The filler for an empty drive bay needs its part number and bar code where a technician can read them once it is pulled out. Give me the blank for that marking.

It goes on the flat, smooth floor inside a black PC-ABS tray. Two ribs stand on the floor, one at each side, with 56.4 mm clear between them; lengthwise nothing is in the way. The printed field is 45 x 5 mm. It is applied by hand at the end of assembly. Cooling air at up to 40 °C passes over it for years, and it must not lift. There is no other load. One per filler, 200,000 a year.

Years in moving warm air rule out paper, which can take up moisture and curl. I choose white polyester film, 0.1 mm thick, with a pressure-sensitive adhesive: dark print reads well on it, and it needs no feature on the tray.

The blank is 49 x 6.5 mm. That leaves 2 mm beyond each end of the printed field and 0.75 mm above and below it for print and cutting scatter. Between the ribs 7.4 mm remains in all, enough to place it by hand. The corners have a 1.5 mm radius, since a square corner is where a label starts to peel; the radius stays clear of the print.

The labels are kiss-cut with a steel-rule die and stay on their liner until use.

CAD program (FreeCAD, mm):

```python
"""Label."""

import FreeCAD as App
import Part
from FreeCAD import Vector

LABEL_W = 49
LABEL_H = 6.5
LABEL_R = 1.5
LABEL_T = 0.1

label = Part.makeBox(
    LABEL_W, LABEL_H, LABEL_T, Vector(-LABEL_W / 2, -LABEL_H / 2, 0)
)
upright_edges = [
    e for e in label.Edges
    if abs(e.Vertexes[0].Z - e.Vertexes[-1].Z) > LABEL_T / 2
]
label = label.makeFillet(LABEL_R, upright_edges)

result = label
Part.show(result)
```
